A network plug needs a strain relief that also shields its latch and lets a thumb press it. Zero is the plug's rear end on the cable's axis; z runs toward the nose, the latch lies at -y.
- Plug 11.68 x 8 mm from z = 0 forward, open at the rear as far as a plate at z = 5.9.
- Window in the +y face, 8.7 wide, z = 3 to 7.1.
- Metal ferrule, 5.9 mm across flats, z = -6.5 to -2.5.
- Cable 6 mm across; least bend radius 30 mm.
- Latch lever 3.25 wide, its end at z = 7.2, y = -9. It must move 3.9 mm toward the plug, which takes about 3 N; thumb force at most 20 N.
- Other cables must slide over it from behind.
- Room: 13 mm wide, 18 high, 25 behind the plug.
- Pull 50 N; halogen-free; -20 to +60 °C.
- 1,000,000 a year.

Moulding the boot straight onto the finished plug lets it fill the plug's rear and window, so it is keyed in place, and it backs the ferrule. The material is a halogen-free TPE of 95 Shore A, stiff enough to drive the lever.

A ramp rises from the collar to a guard that reaches 9 mm forward, nearly 2 mm past the lever's end, to carry a passing cable over it. The guard thins from 2.3 mm at its root and clears the lever by about 0.6 mm. An arch 6.4 mm wide leaves two legs to bend; a solid root would be two to three times as stiff. A dish 0.8 mm deep in the ramp gives the thumb a seat behind the guard.

Behind the collar, four ribs at 3 mm pitch stand on a neck that narrows toward the cable and spreads its bending. The neck is 7.2 mm high, which leaves 0.6 mm of wall over the jacket. The boot ends 20.5 mm behind the plug and is no wider than it.

The part in CadQuery (millimetres):

```python
"""Boot."""

from math import cos, pi, radians, tan

import cadquery as cq

PLUG_W = 11.68
PLUG_H = 8
FLOOR, ROOF = -PLUG_H / 2, PLUG_H / 2
SHEET, BEND_R, BAND_L = 0.2, 0.3, 3
SEAM = 0.04
BEND_OUT = BEND_R + SHEET
HOOK_X, HOOK_W, HOOK_DOWN = 3.1, 2.4, 0.6  # two hooks of the band are folded into the window, and pass a pull on to the housing
FERRULE_AF, FERRULE_R, FERRULE_Z = 5.5, 0.8, (-6.5, -2.5)  # the shell's tail is crimped round braid and jacket as a hexagon
TAIL_W, JOGGLE = (2.2, 7), 30  # the neck flares toward the shell
JOGGLE_H = ROOF - SHEET - FERRULE_AF / 2
DRAFT = 0.5
WINDOW_W, WINDOW_END = 8.7, 7.1
CAVITY_H, CABLE_SLOT, LEAD_IN, WALL_LEAN = 5.6, 3.6, 0.25, 4  # slots in floor and roof let the round cable in
BAR_W = 8.8
BAR_H = 3
BAR_L = 2.8
BAR_Z = 13.9
BAR_PLAY = 0.1
BAR_KEY = 0.6
ROW_Y = -0.8
SLED_T, SLED_H = 1.2, 6.4
BOOT_DRAFT = 1
COLLAR_L, COLLAR_END_W, EDGE_R, RIDGE_R = 8, 11, 0.5, 2
GUARD_Y, GUARD_SLOPE, GUARD_PEAK, GUARD_TIP_R, GUARD_ROOT_R = -9.5, 11, 12, 2.1, 1.5
GUARD_ROOT_T, GUARD_PEAK_T = 2.3, 0.7
ARCH_W, ARCH_H, ARCH_R = 6.4, 4.3, 3
DISH_R, DISH_DEPTH, DISH_Z = 6, 0.8, -3.6
LABEL_W, LABEL_L, LABEL_Z, LABEL_DEPTH = 8.2, 3.4, -3.9, 0.3
NECK_W, NECK_H, NECK_R = (9.6, 7.8), 7.2, 2.5
RIBS, RIB_PITCH, RIB_T, END_RIB_T, RIB_W, RIB_TAPER, RIB_R = 4, 3, 1.1, 1.6, 10.8, 0.5, 0.6
BOOT_L = COLLAR_L + RIBS * RIB_PITCH + END_RIB_T - RIB_T
CABLE_D = 6
JACKET_END, BRAID_T, BRAID_START, FLARE = WINDOW_END - SLED_T, 0.1, -8, 25


def slope(angle):
    return tan(radians(angle))


def both_sides(side):
    """The corners of a symmetric outline, from those of its +x side."""
    return side + [(-x, y) for x, y in side[::-1]]


def round_corners(points, corners):
    """The outline through the points, with its corners (x, y, radius) rounded."""
    outline = cq.Sketch().polygon(points + points[:1])
    for x, y, radius in corners:
        outline = outline.vertices(cq.selectors.NearestToPointSelector((x, y, 0))).fillet(radius).reset()
    return outline


def rounded_rect(width, height, radius):
    return cq.Sketch().rect(width, height).vertices().fillet(radius).reset()


def guard_y(z):
    """The guard's outer face."""
    return GUARD_Y - z * slope(GUARD_SLOPE)


def guard_under(z):
    return guard_y(z) + GUARD_ROOT_T + (GUARD_PEAK_T - GUARD_ROOT_T) * z / GUARD_PEAK


def hexagon(grow, z):
    """The inside of the crimped ferrule, made larger by grow, at height z."""
    corners_d = (FERRULE_AF - 2 * FERRULE_R) / cos(pi / 6)
    return cq.Workplane(origin=(0, 0, z)).polygon(6, corners_d).offset2D(FERRULE_R + grow)


def keyed_outline(grow, low, high):
    """The load bar's outline with its cut corner, made larger by grow, between two heights; above the bar the sides lean in."""
    side, top, cut = BAR_W / 2 + grow, ROW_Y + BAR_H / 2 + grow, ROW_Y - BAR_H / 2 + BAR_KEY - grow * slope(45 / 2)
    upper = [(side, top), (side - (high - top) * slope(WALL_LEAN), high)]
    return cq.Workplane().polyline([(side, low), *both_sides(upper), (-side, cut), (cut - low - side, low)]).close()


def plug_cavity():
    """The room for jacket and sled, which narrows toward the nose."""
    seat = CAVITY_H / 2 - WINDOW_END * slope(DRAFT)
    grow = BAR_PLAY / 2 + (BAR_Z + BAR_L) * slope(DRAFT)
    cavity = (
        cq.Workplane("YZ")
        .polyline([(-CAVITY_H / 2, 0), (CAVITY_H / 2, 0), (seat, WINDOW_END), (-seat, WINDOW_END)])
        .close()
        .extrude(PLUG_W / 2, both=True)
        .intersect(keyed_outline(grow, FLOOR, ROOF).extrude(WINDOW_END, taper=DRAFT))
    )
    # Lead-in at the mouth, and the cable's slots
    lead_in = keyed_outline(grow + LEAD_IN, -CAVITY_H / 2 - LEAD_IN, CAVITY_H / 2 + LEAD_IN).extrude(2 * LEAD_IN, taper=45)
    slots = cq.Workplane().rect(CABLE_SLOT, PLUG_H + 2 * SHEET).extrude(WINDOW_END, taper=DRAFT)
    return cavity.union(lead_in).union(slots)


def band_inside():
    """The room inside the band and its hooks."""
    outline = rounded_rect(PLUG_H - 2 * SHEET, 2 * (BAND_L + BEND_R), BEND_R)
    return cq.Workplane("YZ").placeSketch(outline).extrude(PLUG_W, both=True)


def plug_window():
    """The opening in the roof that keys the boot; its rear edge is rounded for the shell's hooks."""
    return (
        cq.Workplane(origin=(0, 0, BAND_L))
        .box(WINDOW_W, ROOF, WINDOW_END - BAND_L, centered=(True, False, False))
        .cut(band_inside())
    )


def make_shell():
    """The shield, as far as it touches the boot."""
    # Channel on the latch face, and the band across the contact face
    shell = (
        cq.Workplane("YZ")
        .moveTo(ROOF - SHEET / 2, BAND_L / 2)
        .rect(SHEET, BAND_L)
        .moveTo(FLOOR + SHEET / 2, WINDOW_END / 2)
        .rect(SHEET, WINDOW_END)
        .extrude(PLUG_W / 2, both=True)
    )
    # Hooks
    hooks = (
        cq.Workplane("YZ")
        .placeSketch(rounded_rect(PLUG_H, 2 * (BAND_L + BEND_OUT), BEND_OUT))
        .extrude(PLUG_W, both=True)
        .cut(band_inside())
        .intersect(
            cq.Workplane(origin=(0, ROOF - (BEND_OUT + HOOK_DOWN) / 2, BAND_L + BEND_OUT / 2))
            .pushPoints([(-HOOK_X, 0), (HOOK_X, 0)])
            .box(HOOK_W, BEND_OUT + HOOK_DOWN, BEND_OUT)
        )
    )
    # Tail: the crimp lifts it to the cable and closes its wings
    back, front = FERRULE_Z
    y, run, half = FLOOR + SHEET / 2, JOGGLE_H / slope(JOGGLE), SHEET / 2
    miter = half * slope(JOGGLE / 2)
    low_z, high_z = (front + run) / 2, (front - run) / 2
    inner = [(y + half, low_z + miter), (y + JOGGLE_H + half, high_z + miter)]
    outer = [(y - half, low_z - miter), (y + JOGGLE_H - half, high_z - miter)]
    strip = round_corners(
        [(y + half, 0), *inner, (y + JOGGLE_H + half, front), (y + JOGGLE_H - half, front), *outer[::-1], (y - half, 0)],
        [
            (*inner[0], FERRULE_R - half),
            (*inner[1], FERRULE_R + half),
            (*outer[0], FERRULE_R + half),
            (*outer[1], FERRULE_R - half),
        ],
    )
    tail = (
        cq.Workplane("YZ")
        .placeSketch(strip)
        .extrude(PLUG_W, both=True)
        .intersect(
            cq.Workplane("XZ")
            .polyline(both_sides([(TAIL_W[0] / 2, front), (TAIL_W[1] / 2, 0)]))
            .close()
            .extrude(PLUG_H)
        )
    )
    ferrule = (
        hexagon(SHEET, back)
        .extrude(front - back)
        .cut(cq.Workplane(origin=(0, 0, back)).box(SEAM, PLUG_H, front - back, centered=(True, False, False)))
    )
    return [shell, hooks, tail, ferrule]


def make_braid():
    """The braid over the jacket's end, and the waist that the ferrule presses into it."""
    sections = [
        (BRAID_START, FERRULE_Z[0] - BRAID_START),
        (FERRULE_Z[0], 0),
        (FERRULE_Z[1], 0),
        (JACKET_END, JACKET_END - FERRULE_Z[1]),
    ]
    waist = cq.Solid.makeLoft([hexagon(away * slope(FLARE), z).val() for z, away in sections], True)
    return cq.Workplane(obj=waist).intersect(cq.Workplane().cylinder(-4 * BRAID_START, CABLE_D / 2 + BRAID_T))


def make_cable_end():
    """The jacket where it lies in the boot, up to the braid."""
    return cq.Workplane(origin=(0, 0, -BOOT_L)).circle(CABLE_D / 2).extrude(BOOT_L + BRAID_START)


def guard_arch():
    """The opening in the guard, from the shell outward."""
    return (
        cq.Workplane("XZ", origin=(0, FLOOR, 0))
        .moveTo(0, ARCH_H / 2)
        .rect(ARCH_W, ARCH_H)
        .extrude(PLUG_H)
        .edges("|Y and >Z")
        .fillet(ARCH_R)
    )


# Collar, ramp and guard: the side profile, cut to the outline from above, with its outer edges rounded
side = round_corners(
    [
        (ROOF, -BOOT_L),
        (ROOF, 0),
        (guard_under(0), 0),
        (guard_under(GUARD_PEAK), GUARD_PEAK),
        (guard_y(GUARD_PEAK), GUARD_PEAK),
        (GUARD_Y, 0),
        (FLOOR, -COLLAR_L),
        (FLOOR, -BOOT_L),
    ],
    [(guard_under(0), 0, GUARD_ROOT_R), (GUARD_Y, 0, RIDGE_R)],
)
plan = round_corners(
    [(-COLLAR_END_W / 2, -COLLAR_L), (COLLAR_END_W / 2, -COLLAR_L), (PLUG_W / 2, 0), (0, GUARD_PEAK), (-PLUG_W / 2, 0)],
    [(0, GUARD_PEAK, GUARD_TIP_R), (PLUG_W / 2, 0, RIDGE_R), (-PLUG_W / 2, 0, RIDGE_R)],
)
boot = (
    cq.Workplane("YZ")
    .placeSketch(side)
    .extrude(PLUG_W, both=True)
    .intersect(cq.Workplane("XZ").placeSketch(plan).extrude(PLUG_W, both=True, taper=BOOT_DRAFT))
)
broad = boot.faces().filter(lambda face: face.normalAt().y < -0.5 or face.Center().y > ROOF - 0.01)
# The edges that run across near z = 0 stay as they are
boot = broad.edges().filter(lambda edge: abs(edge.Center().x) > 1 or abs(edge.Center().z) > 1).fillet(EDGE_R)

# Arch in the guard, thumb dish, label recess
ramp = cq.Vector(0, GUARD_Y - FLOOR, COLLAR_L)
outward = cq.Vector(1, 0, 0).cross(ramp).normalized()
dish_centre = cq.Vector(0, GUARD_Y, 0) + ramp * (DISH_Z / COLLAR_L) + outward * (DISH_R - DISH_DEPTH)
boot = (
    boot.cut(guard_arch())
    .cut(cq.Workplane().sphere(DISH_R).translate(dish_centre))
    .cut(cq.Workplane(origin=(0, ROOF, LABEL_Z)).box(LABEL_W, 2 * LABEL_DEPTH, LABEL_L))
)

# Ribbed tail; its neck begins inside the collar and ends inside the last rib
neck = (
    cq.Workplane()
    .placeSketch(
        rounded_rect(NECK_W[0], NECK_H, NECK_R).moved(cq.Location((0, 0, RIB_T - COLLAR_L))),
        rounded_rect(NECK_W[1], NECK_H, NECK_R).moved(cq.Location((0, 0, RIB_T - BOOT_L))),
    )
    .loft()
)
boot = boot.union(neck)
for k in range(RIBS):
    thickness = END_RIB_T if k == RIBS - 1 else RIB_T
    rib = (
        cq.Workplane("XZ")
        .moveTo(0, RIB_T - COLLAR_L - (k + 1) * RIB_PITCH - thickness / 2)
        .rect(RIB_W - k * RIB_TAPER, thickness)
        .extrude(ROOF, both=True, taper=BOOT_DRAFT)
        .faces("|Y")
        .edges("|Z")
        .fillet(RIB_R)
    )
    boot = boot.union(rib)

# The melt runs into the plug as far as the sled, and fills the window
cavity = plug_cavity()
sled = cavity.intersect(
    cq.Workplane(origin=(0, 0, JACKET_END)).box(PLUG_W, SLED_H, SLED_T, centered=(True, True, False))
)
melt = cavity.union(plug_window()).intersect(cq.Workplane().box(PLUG_W, PLUG_H, 2 * WINDOW_END)).cut(sled)
boot = boot.union(melt)
for inside in (*make_shell(), make_braid(), make_cable_end()):
    boot = boot.cut(inside)

result = boot
```
